- Closes the outer side of a mower's drive wheel against grass, and comes off with a screwdriver to reach the axle nut.
- Heights run outward from the wheel's inner face.
- Hub web: 20.5 to 23.5 mm, with six slots 60° apart, radius 77.5 to 82.35 mm, each 11° wide.
- Axle end and nut reach 36 mm at the centre.
- A loose trim ring, radius 83 to 90.2 mm, lies at 40.5 to 43.7 mm. It has six tapered notches 1.6 mm deep, midway between the slots. This cover must hold it down.
- The tyre ends at 44 mm; the cover may stand out to 55 mm.
- Sun, stones, hose water.
- Two per mower, 100,000 a year.

This is a visible outdoor part that must snap on and off, so it is moulded in ASA, with a 2.6 mm shell.

Six legs reach through the slots in the web. Each is about 1.9 mm thick and 19 mm long, and its barb must bend 0.6 mm to pass: 1.5 × 1.9 × 0.6 / 19² gives about 0.5 % strain, which ASA stands many times. The barbs have a ramp behind them as well as in front, so prising releases the cover without breaking a leg.

Between the legs, six tapered lugs lie in the trim ring's notches and hold it on the rim. They end 0.05 mm below the ring's face.

The face is dished between rim and centre and folded into 15 flutes, which stiffen the thin shell. A central cap, Ø62 at its foot, rises to 47 mm and clears the axle end.

The model, in build123d:

```python
"""Wheel cover."""

import math
from build123d import *

RIM_TOP, WEB_Z = 40.5, 20.5
TRIM_R, TRIM_TOP, LUGS = (83, 90.2), 43.7, 6
COVER_R, COVER_T, CAP_R, CAP_TOP, FLUTES = 82, 2.6, (31, 26), 47, 15
DISH = [(79.3, 45, 0), (75, 37.6, 0), (68, 26.5, 10), (48, 29.5, 0.5), (30, 42.7, 0)]  # from brim to cap: radius, height, rise of the flutes
SUB = Mode.SUBTRACT


def tan(degrees):
    return math.tan(math.radians(degrees))


def polar(r, degrees):
    return r * math.cos(math.radians(degrees)), r * math.sin(math.radians(degrees))


def turned(*points):
    """A solid of revolution about Z through (r, z) corners; a third number rounds that corner."""
    with BuildPart() as body:
        with BuildSketch(Plane.XZ) as half:
            Polygon(*[p[:2] for p in points], align=None)
            for r, z, radius in (p for p in points if len(p) == 3):
                fillet(half.vertices().sort_by_distance((r, z, 0))[0], radius)
        revolve(axis=Axis.Z)
    return body.part


def ring(inside, outside, z0, z1):
    return turned((inside / 2, z0), (outside / 2, z0), (outside / 2, z1), (inside / 2, z1))


def drafted(sketch, z0, z1, draft):
    """The sketch at z0, drawn to z1 and narrowing by the draft."""
    flat = sketch if z1 > z0 else sketch.mirror(Plane.XZ)
    with BuildPart() as body:
        with BuildSketch(Plane((0, 0, z0), x_dir=(1, 0, 0), z_dir=(0, 0, z1 - z0))):
            add(flat)
        extrude(amount=abs(z1 - z0), taper=draft)
    return body.part


def oblong(x0, x1, y0, y1, r=0):
    with BuildSketch() as outline:
        with Locations(((x0 + x1) / 2, (y0 + y1) / 2)):
            RectangleRounded(x1 - x0, y1 - y0, r) if r else Rectangle(x1 - x0, y1 - y0)
    return outline.sketch


def slab(x0, x1, half, z0, z1, r=0, draft=0.0, y=0):
    """A block with round corners, of the given size at z0, narrowing toward z1."""
    return drafted(oblong(x0, x1, y - half, y + half, r), z0, z1, draft)


def wire(outline):
    return Wire([Edge.make_bezier(*span) if len(span) > 2 else Edge.make_line(*span) for span in outline])


def skinned(*bands):
    """A solid through bands of outlines. A band runs from its first outline to its last and is drawn toward those between."""
    faces = [Face.make_bezier_surface([list(span) for span in spans]) for band in bands for spans in zip(*band)]
    body = Solid(Shell([*faces, Face(wire(bands[0][0])), Face(wire(bands[-1][-1]))]))
    return body.fix()


def trim_lug(play, z0, z1):
    with BuildSketch() as outline:
        Polygon((TRIM_R[0] - 2.5, -5.4 - play), (TRIM_R[1] + 4 * play, -1.8), (TRIM_R[1] + 4 * play, 1.8), (TRIM_R[0] - 2.5, 5.4 + play), align=None)
    return drafted(outline.sketch, z0, z1, 0)


def pleated(r, z, rise):
    """A circle that rises to a sharp crest at each flute."""
    pitch = 360 / FLUTES
    reach = 4 / 3 * tan(pitch / 4) * r
    span = [Vector(r, 0, z + rise), Vector(r, reach, z - rise / 3), Vector(r, -reach, z - rise / 3).rotate(Axis.Z, pitch), Vector(*polar(r, pitch), z + rise)]
    return [[point.rotate(Axis.Z, 90 + k * pitch) for point in span] for k in range(FLUTES)]


def dish_form(w=0):
    """The cover's fluted face with its cap, and all that lies behind it."""
    edge, back, (foot, top) = COVER_R - 0.7 * w, RIM_TOP - 16 - w, (r - 0.4 * w for r in CAP_R)
    brim, *hollow = (pleated(r + k * w, z - w, rise) for (r, z, rise), k in zip(DISH, (0.25, 0.4, 0.3, 0, -0.4)))
    with BuildPart() as dish:
        add(turned((0, back), (edge + 0.2, back), (edge - 0.05, TRIM_TOP - w), (0, TRIM_TOP - w)))
        add(skinned((brim, hollow[0]), hollow), mode=SUB)
        add(turned((0, CAP_TOP - 8 - w), (foot + 3, CAP_TOP - 8 - w), (top, CAP_TOP - w), (5, CAP_TOP - 2.5 - w), (0, CAP_TOP - 2.5 - w)))
    return dish.part


catch = WEB_Z - 0.05
with BuildPart() as cover:
    add(dish_form())
    add([dish_form(COVER_T), ring(2 * COVER_R - 5, 2 * COVER_R + 2, 20, RIM_TOP - 1.5)], mode=SUB)
    with PolarLocations(0, LUGS, 90):
        add(trim_lug(0, TRIM_TOP - 1.6, TRIM_TOP - 0.05))
    # legs that snap through the hub's web; the ramps behind their barbs let the cover be prised off
    leg = turned((COVER_R - 1.9, RIM_TOP), (COVER_R - 1.5, catch - 4.5), (COVER_R - 0.5, catch - 4.5), (COVER_R + 0.95, catch - 1), (COVER_R + 0.95, catch - 0.45), (COVER_R + 0.27, catch), (COVER_R + 0.03, RIM_TOP))
    with PolarLocations(0, LUGS):
        add(leg & slab(70, 95, 6.5, RIM_TOP, 10, 0, 1))

result = cover.part
```
